Two of these shafts, side by side, carry the front plate of a linear guide on ball bushings. Distances run backward from the plate's rear face.

- Plate: a 20 H7 seat, 2 mm deep. An M10 screw enters the shaft by 18.5 mm and is tightened to 35 N m, while the shaft is held by a spanner right behind the plate.
- The seats and the bushings may differ by 0.05 mm in spacing.
- Bushings for a 20 mm shaft: centres at 34 and 178 mm with the slide in, and 403 mm further back with it out.
- Rubber wipers: the front one at 15 mm with the slide in, the rear one at 600 mm with it out. Both must always run on a full round surface.
- Load: 83 N per shaft at the plate, sag below 2.5 mm, which is as far as the coupling between plate and cylinder floats.
- Dust and some chips.
- 2,400 a year.

Balls run straight on this surface, so it has to be hard, ground and safe from rust. Chromed shafting is sold that way, and only its ends need work. Out at full reach, 83 N sags a 20 mm shaft by 83 x 437² x 581 / (3 x 210,000 x 7,854) = 1.9 mm.

The length is 607 mm. With 2 mm in the plate, 5 mm still stands out behind the rear wiper at the far end of travel. The free end is rounded to R1, so that it enters the wipers without cutting them.

At the plate, a spigot of 19.95 mm leaves 0.05 mm for the difference in spacing. The M10 thread is 22 mm deep, more than the screw needs. Two flats, 17 mm apart, hold the shaft against the screw's torque. With their run-out they end 13.7 mm behind the plate, 1.3 mm short of the wiper.

The part in FreeCAD (millimetres):

```python
"""Guide rod. z = 0 is the free end; the tapped end lies at z = ROD_L."""

from math import cos, radians, sin, tan
import FreeCAD as App
import Part
from FreeCAD import Vector

STROKE = 400
OVERALL = STROKE + 220  # front face of the front plate (the yoke) to the rods' free ends
LEAD_IN = 0.3  # chamfer at the mouth of the tapped hole and on the spigot's edge
TAP_DRILL = {6: 5, 8: 6.8, 10: 8.5, 16: 14.5, 30: 28.5}
DRILL_ANGLE = 118
YOKE_T = 15
ROD_SEAT_DEPTH = 2
ROD_D = 20
ROD_L = OVERALL - YOKE_T + ROD_SEAT_DEPTH
ROD_END_R = 1
ROD_SPIGOT_L = 2.5
SPIGOT_PLAY = 0.05  # off every spigot that slips into a seat
ROD_THREAD = 10
ROD_THREAD_DEPTH = 22
ROD_DRILL_DEPTH = 26
ROD_AF = 17  # two flats for a spanner, which holds the rod against its screw
ROD_FLAT_L = 11  # from the tapped end; with their run-out the flats stay outside the wiper over the whole stroke
ROD_RUNOUT_R = 8


def point_length(d):
    """Length of a twist drill's point."""
    return d / 2 / tan(radians(DRILL_ANGLE / 2))


def blind_hole(d, depth, drill=None, drill_depth=None):
    """The room of a hole with its chamfer and drill point, from z = 0 downward. A tapped or reamed one ends in its smaller, deeper drilling."""
    if drill:
        bottom = [(0, -drill_depth - point_length(drill)), (drill / 2, -drill_depth), (drill / 2, -depth)]
    else:
        bottom = [(0, -depth - point_length(d))]
    points = [(0, 0), *bottom, (d / 2, -depth), (d / 2, -LEAD_IN), (d / 2 + LEAD_IN, 0), (0, 0)]
    profile = Part.Face(Part.makePolygon([Vector(x, 0, z) for x, z in points]))
    return profile.revolve(Vector(0, 0, 0), Vector(0, 0, 1), 360)


r, spigot = ROD_D / 2, (ROD_D - SPIGOT_PLAY) / 2
tapped = blind_hole(ROD_THREAD, ROD_THREAD_DEPTH, TAP_DRILL[ROD_THREAD], ROD_DRILL_DEPTH)

points = [
    (r, ROD_END_R), (r, ROD_L - ROD_SPIGOT_L), (spigot, ROD_L - ROD_SPIGOT_L), (spigot, ROD_L - LEAD_IN),
    (spigot - LEAD_IN, ROD_L), (0, ROD_L), (0, 0), (r - ROD_END_R, 0),
]
outline = Part.makePolygon([Vector(x, 0, z) for x, z in points])
a = radians(45)
end_round = Part.Arc(
    Vector(r - ROD_END_R, 0, 0),
    Vector(r - ROD_END_R + ROD_END_R * sin(a), 0, ROD_END_R - ROD_END_R * cos(a)),
    Vector(r, 0, ROD_END_R),
).toShape()
half = Part.Face(Part.Wire(outline.Edges + [end_round]))
rod = half.revolve(Vector(0, 0, 0), Vector(0, 0, 1), 360)
rod = rod.cut(tapped.translated(Vector(0, 0, ROD_L)))

# Spanner flats
for side in (-1, 1):
    x = side * (ROD_AF / 2 + ROD_RUNOUT_R)
    low, high = ROD_L - ROD_FLAT_L, ROD_L + ROD_FLAT_L
    left, right = x - ROD_RUNOUT_R, x + ROD_RUNOUT_R
    sides = Part.makePolygon([
        Vector(right, -r, low), Vector(right, -r, high), Vector(left, -r, high), Vector(left, -r, low),
    ])
    runout = Part.Arc(
        Vector(left, -r, low), Vector(x, -r, low - ROD_RUNOUT_R), Vector(right, -r, low)
    ).toShape()
    flat = Part.Face(Part.Wire(sides.Edges + [runout])).extrude(Vector(0, 2 * r, 0))
    rod = rod.cut(flat)

result = rod
Part.show(result)
```
